This front wall of an outdoor oil-filled transformer tank carries the fittings and sees 55 kPa in test; 1,000 are needed a year. With x from the middle and z from the pad, it closes a shell 992 mm wide with 46 mm top corners, from z 26 to 756, backed by one upright rib at x 0. It takes two cable wells tilted 12° up at (−294, 195) and (−105, 417), with 66.7 holes and flat-sealed flanges reaching 68 from their centres; a 130 × 395 panel at (331, 339), its top leaning 20.4° left; 50 mm gasket pockets at (−349, 375) and (−308, 540); a 64 neck at (−138, 658) with a flat 30.5 to its right; and round fittings of 38 at (91, 702) and (91, 610), 25 at (327, 702), 33.4 at (165, 85), and a 34 opening at (222, 656).

Pressure sets the thickness. Between the rib and the side the plate spans 496 mm: 0.055 × 496²/(2 × 6²) = 188 MPa at 6 mm, but 423 MPa at 4 mm, past the 355 MPa yield of S355.

The outline and most openings are laser cut. Round fittings get 0.4 mm of play on diameter and the neck 0.6.

The tilted wells need flat seats. Welded wedges would add oil-tight seams, so the seats are pressed from the plate itself as 45° cones with slanted tops, 184 mm across the foot. Each cone is centred 17 mm below its well. That leaves the seat about 5 mm proud at its upper edge before rounding; concentric, it would fade out at 0.6 mm. The flange's lowest ear still lands on the flat. The well holes are pierced after pressing, square to the tilted faces, so that forming can't distort them. Powder coat follows welding.

CAD program (FreeCAD, mm):

```python
"""Front plate. The wells' seats are pressed into it, and pierced afterwards.

It is drawn lying flat: x runs from the tank's middle, y is the height above the pad (the brief's z), and z points outward from the plate's outer face at z = 0.
"""

import math
import FreeCAD as App
import Part
from FreeCAD import Vector

TANK_W = 1000
TANK_H = 760
SHOULDER_R = 50
WALL, FRONT_T = 4, 6
FLOOR_Z = 26  # the floor stands clear of the pad
ROOT_GAP = 0.5
WELLS_AT = (-294, 195), (-105, 417)  # H1A, H1B
WELL_TILT, WELL_SEAT = 12, 20
SEAT_FOOT_D, SEAT_DROP, SEAT_FLANK, SEAT_FOOT_R, SEAT_EDGE_R = 184, 17, 45, 8, 12  # the seats stand proud all round, with no hollow at their top edge
SEATS_AT = [(x, z - SEAT_DROP) for x, z in WELLS_AT]
SEAT_FACE = App.Placement(Vector(0, 0, WELL_SEAT), App.Rotation(Vector(1, 0, 0), -WELL_TILT))
WELL_HOLE = 66.7
LV_MIDDLE, LV_STEP = (331, 339), (48, -129)
LV_LEAN = math.degrees(math.atan2(LV_STEP[0], -LV_STEP[1]))
INSERT_W = 130
INSERT_L = 395
FILL_AT, THERMO_AT, LEVEL_AT, RELIEF_AT, DRAIN_AT = (91, 702), (91, 610), (222, 656), (327, 702), (165, 85)
NPT_ONE = (33.4, 25.4 / 11.5)
BOSS_D = 38
RELIEF_BOSS_D = 25
FITTING_PLAY = 0.4
LEVEL_BORE = 34
SWITCHES_AT = (-349, 375), (-308, 540)  # A, B
GLAND_POCKET_D = 50
FUSE_AT = (-138, 658)
FUSE_NECK_D = 64
FUSE_FLAT = 30.5


def arch(inset, bottom):
    """The tank's outline seen from the front, drawn in by inset and cut off at bottom."""
    side, top, r = TANK_W / 2 - inset, TANK_H - inset, SHOULDER_R - inset
    c = r * (1 - math.sqrt(0.5))
    left = Part.Arc(Vector(-side, top - r, 0), Vector(-side + c, top - c, 0), Vector(-side + r, top, 0))
    right = Part.Arc(Vector(side - r, top, 0), Vector(side - c, top - c, 0), Vector(side, top - r, 0))
    ridge = Part.LineSegment(Vector(-side + r, top, 0), Vector(side - r, top, 0))
    rest = Part.makePolygon([
        Vector(side, top - r, 0),
        Vector(side, bottom, 0),
        Vector(-side, bottom, 0),
        Vector(-side, top - r, 0),
    ])
    return Part.Face(Part.Wire([left.toShape(), ridge.toShape(), right.toShape()] + rest.Edges))


def bore(d, at=(0, 0)):
    """A round cutter that passes right through the plate."""
    return Part.makeCylinder(d / 2, 3 * FRONT_T, Vector(at[0], at[1], -2 * FRONT_T))


def insert_cutter():
    block = Part.makeBox(INSERT_W, INSERT_L, 3 * FRONT_T, Vector(-INSERT_W / 2, -INSERT_L / 2, -2 * FRONT_T))
    block = block.makeFillet(3, [e for e in block.Edges if e.BoundBox.ZLength > 1])
    return block.rotated(Vector(0, 0, 0), Vector(0, 0, 1), LV_LEAN)


def keyed_hole(d, flat):
    play = 0.3
    beyond = Part.makeBox(d, 2 * d, 3 * FRONT_T, Vector(flat + play, -d, -2 * FRONT_T))
    return bore(d + 2 * play).cut(beyond)


def front_plate_blank():
    window = insert_cutter().translated(Vector(*LV_MIDDLE, 0))
    fuse_hole = keyed_hole(FUSE_NECK_D, FUSE_FLAT).translated(Vector(*FUSE_AT, 0))
    holes = [window, fuse_hole, bore(LEVEL_BORE, LEVEL_AT)]
    holes += [bore(GLAND_POCKET_D, place) for place in SWITCHES_AT]
    for place, d in ((FILL_AT, BOSS_D), (THERMO_AT, BOSS_D), (RELIEF_AT, RELIEF_BOSS_D), (DRAIN_AT, NPT_ONE[0])):
        holes.append(bore(d + FITTING_PLAY, place))
    return arch(WALL, FLOOR_Z + ROOT_GAP).extrude(Vector(0, 0, -FRONT_T)).cut(holes)


def well_seat(under):
    """A cone with a slanted top, which tilts the well up toward the hot stick; its skin lies so far under the plate's face."""
    flank = math.radians(SEAT_FLANK)
    foot, rim, rise = SEAT_FOOT_D / 2 - under * math.tan(flank / 2), SEAT_FOOT_D / 2 + SEAT_FOOT_R, 2 * WELL_SEAT
    r = SEAT_FOOT_R + under
    x = foot + r * math.tan(flank / 2)  # the middle of the foot's round
    round_start = Vector(x, 0, 0)
    round_middle = Vector(x - r * math.sin(flank / 2), 0, r - r * math.cos(flank / 2))
    round_end = Vector(x - r * math.sin(flank), 0, r - r * math.cos(flank))
    outline = Part.makePolygon([
        round_end,
        Vector(foot - rise / math.tan(flank), 0, rise),
        Vector(0, 0, rise),
        Vector(0, 0, -FRONT_T),
        Vector(rim, 0, -FRONT_T),
        Vector(rim, 0, 0),
        round_start,
    ])
    section = Part.Face(Part.Wire([Part.Arc(round_start, round_middle, round_end).toShape()] + outline.Edges))
    section.translate(Vector(0, 0, -under))
    seat = section.revolve(Vector(0, 0, 0), Vector(0, 0, 1), 360)

    above = Part.makeBox(2 * SEAT_FOOT_D, 2 * SEAT_FOOT_D, 2 * rise, Vector(-SEAT_FOOT_D, -SEAT_FOOT_D, -under))
    above = above.transformed(SEAT_FACE.toMatrix()).translated(Vector(0, SEAT_DROP, 0))
    seat = seat.cut(above)
    # only the slanted top's edge runs both across and up
    top_edge = [e for e in seat.Edges if e.BoundBox.YLength > 1 and e.BoundBox.ZLength > 1]
    return seat.makeFillet(SEAT_EDGE_R - under, top_edge)


blank, outside, inside = front_plate_blank(), well_seat(0), well_seat(FRONT_T)
plate = blank.fuse([outside.translated(Vector(x, y, 0)) for x, y in SEATS_AT]).removeSplitter()
plate = plate.cut([inside.translated(Vector(x, y, 0)) for x, y in SEATS_AT])
well_bore = bore(WELL_HOLE).transformed(SEAT_FACE.toMatrix())
plate = plate.cut([well_bore.translated(Vector(x, y, 0)) for x, y in WELLS_AT])

result = plate.removeSplitter()
Part.show(result)
```
